Between a robot's forearm and its wrist housing we need a ring that lets the whole wrist be pulled off in one piece, with the ring still on it. Measure from the forearm's end face.

Forearm: flat face Ø110 to Ø150, with a pilot bore Ø110, 7 mm deep. Wrist: its face stands at 30 mm. Its flange is Ø125, 12 mm thick, with a recess Ø60 × 5 and eight 9 mm holes on a 108 mm circle.

A drive shaft runs through the middle. Its Ø35 seal track lies from 23 to 35 mm, and a lip seal 35 × 52 × 7 must keep the wrist's grease in. Behind the track a Ø40 coupling turns, up to 22.5 mm.

The joint carries 1,100 N m of bending and 840 N m of torsion at peak. The wrist must return to the same angle each time. Yearly need: 400.

All the faces are round and share one axis, so the ring is turned from 6061 bar and its holes are drilled on the mill.

The forearm's screws must be reached with the wrist still attached. They sit on a 137 mm circle, where their 10 mm heads clear the Ø125 flange by 1 mm. There are sixteen M6, through a Ø150 flange 14 mm thick. In bending the outermost one sees 4 × 1,100 / (16 × 0.137) = 2.0 kN. The body in front of it is Ø124, inside the heads.

The wrist is held by eight M8 in threads 15.5 mm deep. The outermost sees 4 × 1,100 / (8 × 0.108) = 5.1 kN. A spigot of Ø109.92 centres the ring in the forearm and one of Ø59.96 centres the wrist on it. A 6 mm dowel at each joint fixes the angle.

The bore is 44 mm, which clears the coupling by 2 mm. It opens to 52 mm at the wrist's end, 9 mm deep, for the seal.

The model, in OpenSCAD:

```openscad
// Wrist adapter.

$fn = 96;

SLIP = 0.04;
eps = 0.01;
lead = 0.5;  // chamfer on every outer corner

FORE_END = 845;
WRIST_FLANGE = 875;
FORE_PILOT = 110;
NECK_PILOT = 60;
QUILL_SEAL = [35, 52, 7];
ADAPTER_START = -5;
ADAPTER_FACE = WRIST_FLANGE - FORE_END;
ADAPTER_END = ADAPTER_FACE + 5 - SLIP;
SEAL_DEPTH = QUILL_SEAL[2] + 2;

flange_d = 150;
flange_top = 14;
body_d = 124;
bore_d = 44;

// Socket screws and dowel to the forearm
adapter_bolts = 16;
adapter_bolt_circle = 137;
adapter_clearance = 6.6;
adapter_dowel_d = 6.02;
adapter_dowel_r = 64;
adapter_dowel_angle = 101.25;

// Threads and dowel for the neck
neck_bolts = 8;
neck_bolt_circle = 108;
neck_thread = 8;
neck_thread_depth = 15.5;
neck_core = 6.8;
neck_core_depth = 18;
neck_dowel_d = 5.98;
neck_dowel_r = 40;

dowel_depth = 7;

module ring(count, circle, start = 0) {
    for (k = [0 : count - 1])
        rotate([0, 0, start + 360 * k / count])
            translate([circle / 2, 0, 0])
                children();
}

// A hole that goes down from its mouth at z = 0
module bore(d, depth) {
    translate([0, 0, -depth])
        cylinder(d = d, h = depth + 0.5);
}

// Outside and inside of the turned piece
module turned() {
    pilot = FORE_PILOT / 2 - SLIP;
    flange = flange_d / 2;
    body = body_d / 2;
    neck = (NECK_PILOT - SLIP) / 2;
    bore = bore_d / 2;
    seal = QUILL_SEAL[1] / 2;
    seal_seat = ADAPTER_END - SEAL_DEPTH;

    rotate_extrude($fn = 288)
        polygon([
            // outside, upward
            [pilot - lead, ADAPTER_START],
            [pilot, ADAPTER_START + lead],
            [pilot, 0],
            [flange - lead, 0],
            [flange, lead],
            [flange, flange_top - lead],
            [flange - lead, flange_top],
            [body, flange_top],
            [body, ADAPTER_FACE - lead],
            [body - lead, ADAPTER_FACE],
            [neck, ADAPTER_FACE],
            [neck, ADAPTER_END - lead],
            [neck - lead, ADAPTER_END],
            // inside, downward
            [seal + lead, ADAPTER_END],
            [seal, ADAPTER_END - lead],
            [seal, seal_seat],
            [bore + lead, seal_seat],
            [bore, seal_seat - lead],
            [bore, ADAPTER_START + lead],
            [bore + lead, ADAPTER_START]
        ]);
}

module adapter_holes() {
    translate([0, 0, flange_top])
        ring(adapter_bolts, adapter_bolt_circle)
            bore(adapter_clearance, flange_top + eps);

    rotate([0, 0, adapter_dowel_angle])
        translate([adapter_dowel_r, 0, -0.5])
            cylinder(d = adapter_dowel_d, h = dowel_depth + 0.5);
}

// Threads have their drilled hole below them.
module neck_holes() {
    translate([0, 0, ADAPTER_FACE]) {
        ring(neck_bolts, neck_bolt_circle, 22.5) {
            bore(neck_thread, neck_thread_depth);
            bore(neck_core, neck_core_depth);
        }
        translate([0, neck_dowel_r, 0])
            bore(neck_dowel_d, dowel_depth);
    }
}

module adapter() {
    difference() {
        turned();
        adapter_holes();
        neck_holes();
    }
}

adapter();
```
